This part is the whole current path of a 32 V battery fuse, including the length that melts. Sizes are from its centre, x along it.
- Bolts to two M8 or 5/16 in studs at 61.7 to 61.9 mm centres, on 17 mm pads. It must go on with the nuts slackened, not removed.
- 250 A continuous at no more than 25 W; melts within 10 s at 500 A and 0.02 s at 6 kA. Then at least 10 mm between the halves.
- Four 2.3 mm rivets at (±10.8, ±7.1) tie it into an insulating body 36.6 mm long. Each may pull 570 N.
- Two hexagonal spacers of equal thickness lie at (0, ±7.6): 7 mm wide, 11.6 long at the edges, ends pointed by 30° each side. Leave 0.1 mm at their ends as a gas vent.
- Bending at the pads' inner edges: up to 1,680 N mm.
- Room: 90 x 25 mm. Salty air.
- 200,000 a year.

One piece of half-hard copper avoids joints in the current path. At this volume it is stamped in a progressive die, then silver-plated against salt air.

The melting strip is 1.5 x 1.52 mm, 2.28 mm². At 6 kA it melts in 90,000 x 2.28² / 6,000² = 0.013 s. Its 28 mm length lets the middle get hot enough at 500 A, for about 0.21 milliohm cold. Slots 3 mm wide free it on both sides and leave copper above them for the rivets and the spacer seats. With the strip gone, 12.6 mm separates the halves.

One blade is a fork open to the end, the other a hook open to the side, both 8.7 mm wide at 61.7 mm: slide one on, then swing to the other. Blades 19.05 mm wide see 1,680 / 7.34 = 229 MPa in bending, under the 250 MPa yield. The rivets bear at 570 / (2.3 x 1.52) = 163 MPa. Inner corners have 0.8 mm radii for the punches.

CAD program (FreeCAD, mm):

```python
"""Link."""

from math import cos, radians, tan

import FreeCAD as App
import Part
from FreeCAD import Vector

LENGTH, BLADE_W, LINK_T = 81, 19.05, 1.52
STUD_PITCH, SLOT_W = 61.7, 8.7
TIP_R, HEEL_R = 2.5, 1.5
ELEMENT_W = 1.5  # a plain strip, 2.3 mm2: melts in 0.02 s at about 4.8 kA
ELEMENT_L = 28
RELIEF_W = 3  # slot along each side of the element
WAIST_R = 0.8
BODY_L = 36.6
BODY_W = 22.2
WINDOW_W = 8.2
RIVET_DX, RIVET_DY, HOLE_D = 21.6, 14.2, 2.4
SPACER_L = 11.6
SPACER_W = (BODY_W - WINDOW_W) / 2
SPACER_Y = (BODY_W - SPACER_W) / 2
KEY_ANGLE = 30  # pointed ends key into the blade roots
KEY_PLAY = 0.1  # these bent gaps bleed off the gas and are too narrow for a flame
KEY_SLOPE = tan(radians(KEY_ANGLE))
KEY_X = SPACER_L / 2 + SPACER_W / 2 * KEY_SLOPE
SEAT_X = KEY_X + KEY_PLAY / cos(radians(KEY_ANGLE))
TOL = 1e-4


def both_ends(half):
    """A closed outline from the corners of its +x half."""
    return half + [(-x, *rest) for x, *rest in reversed(half)]


def polyline(points):
    return Part.makePolygon([Vector(x, y, 0) for x, y in points])


def upright_edges(plate):
    """The edges through the thickness of the plate."""
    return [e for e in plate.Edges if abs(e.CenterOfMass.z - LINK_T / 2) < TOL]


RIVETS = [(sx * RIVET_DX / 2, sy * RIVET_DY / 2) for sx, sy in ((-1, -1), (-1, 1), (1, 1), (1, -1))]
RELIEF_Y = ELEMENT_W / 2 + RELIEF_W
WAIST = both_ends([(SEAT_X - abs(y - SPACER_Y) * KEY_SLOPE, y) for y in (BLADE_W / 2, SPACER_Y, RELIEF_Y)]
                  + [(ELEMENT_L / 2, RELIEF_Y), (ELEMENT_L / 2, ELEMENT_W / 2)])

end_x, side_y = LENGTH / 2, BLADE_W / 2
stud_x, slot_r = STUD_PITCH / 2, SLOT_W / 2

lower = polyline([(-stud_x, -slot_r), (-end_x, -slot_r), (-end_x, -side_y),
                  (stud_x - slot_r, -side_y), (stud_x - slot_r, 0)])
hook = Part.Arc(Vector(stud_x - slot_r, 0, 0), Vector(stud_x, slot_r, 0), Vector(stud_x + slot_r, 0, 0))
upper = polyline([(stud_x + slot_r, 0), (stud_x + slot_r, -side_y), (end_x, -side_y),
                  (end_x, side_y), (-end_x, side_y), (-end_x, slot_r), (-stud_x, slot_r)])
fork = Part.Arc(Vector(-stud_x, slot_r, 0), Vector(-stud_x + slot_r, 0, 0), Vector(-stud_x, -slot_r, 0))
blades = Part.Wire(lower.Edges + [hook.toShape()] + upper.Edges + [fork.toShape()])
link = Part.Face(blades).extrude(Vector(0, 0, LINK_T))

tips = [e for e in upright_edges(link)
        if abs(e.CenterOfMass.x + end_x) < TOL or abs(e.CenterOfMass.y + side_y) < TOL]
link = link.makeFillet(TIP_R, tips)
heel = [e for e in upright_edges(link)
        if abs(e.CenterOfMass.x - end_x) < TOL and abs(e.CenterOfMass.y - side_y) < TOL]
link = link.makeFillet(HEEL_R, heel)

# the waist leaves the element, and a seat for each spacer
waist = Part.Face(polyline(WAIST + WAIST[:1])).extrude(Vector(0, 0, LINK_T))
link = link.cut(waist).cut(waist.mirror(Vector(0, 0, 0), Vector(0, 1, 0)))
link = link.makeFillet(WAIST_R, [e for e in upright_edges(link) if abs(e.CenterOfMass.x) < BODY_L / 2])

for x, y in RIVETS:
    link = link.cut(Part.makeCylinder(HOLE_D / 2, LINK_T, Vector(x, y, 0)))

result = link
Part.show(result)
```
